When a rotary evaporator is vented, nothing but taper friction keeps the flask on its cone. We want a clip that catches it and that a finger can swing aside.

Positions are from the flask's rim face, plus toward its belly. The clip hinges in a plastic lug 30 mm wide: one hole of 1.7 mm in each side, 5.5 mm deep, both on a line 18.5 mm off the flask's axis at -25 mm. It has to hook behind the flask's rim bead on the far side of the neck. The bead is 34 mm across and 5 mm long, rounded to a 2.5 mm radius; the neck behind it is 29 mm thick.

The flask weighs 10 N half full and hangs at up to 28 degrees below the level. Clip and flask turn together close to the edge of a hot water bath, so stay within 32 mm of the axis. Expect steam and solvent drips. Quantity: 300 a year.

The pull on the clip is only 10 x sin 28° = 4.7 N, so one bent wire does the job. Fitting it is harder on the wire than holding the flask. The inturned ends reach 5 mm into each side of the lug, and each leg, 45.6 mm long, must spring out that far: 3 x 190,000 x 1.5 x 5 / (2 x 45.6²) = about 1,000 MPa if the legs alone bend. That calls for spring-hard wire, and stainless because of the steam.

The 1.5 mm wire turns easily in the 1.7 mm holes. Its legs are 45 mm apart and pass the bead with almost 5 mm to spare on each side. The cross piece rests behind the bead, close to the neck. To come off, it has to stretch about 0.6 mm over the bead, which gives the snap. A pull on the flask swings it the other way, against the neck, so the load cannot open it.

The model, in CadQuery:

```python
"""Flask clip, lying flat.

The origin is on the hinge line, midway between the wire's ends; x runs along the legs to the cross piece, y along the hinge line.
CLIP_PIVOT and CLIP_NOSE are (off the flask's axis, along it), with the flask's rim face at 141: 116 is -25 from the rim face, 146.7 is +5.7.
"""

from math import hypot
import cadquery as cq

CLIP_WIRE, CLIP_PIVOT, CLIP_NOSE, CLIP_HALF, CLIP_PIN, CLIP_RS = 1.5, (18.5, 116), (-15.25, 146.7), 22.5, 10, (2.5, 10)
CLIP_L = hypot(CLIP_NOSE[0] - CLIP_PIVOT[0], CLIP_NOSE[1] - CLIP_PIVOT[1])

r0, r1 = CLIP_RS
path = (
    cq.Workplane("XY")
    .moveTo(0, CLIP_PIN)
    .lineTo(0, CLIP_HALF - r0)
    .tangentArcPoint((r0, r0))
    .lineTo(CLIP_L - r1, CLIP_HALF)
    .tangentArcPoint((r1, -r1))
    .lineTo(CLIP_L, -CLIP_HALF + r1)
    .tangentArcPoint((-r1, -r1))
    .lineTo(r0, -CLIP_HALF)
    .tangentArcPoint((-r0, r0))
    .lineTo(0, -CLIP_PIN)
    .wire()
)

clip = cq.Workplane("XZ", origin=(0, CLIP_PIN, 0)).circle(CLIP_WIRE / 2).sweep(path)

result = clip
```
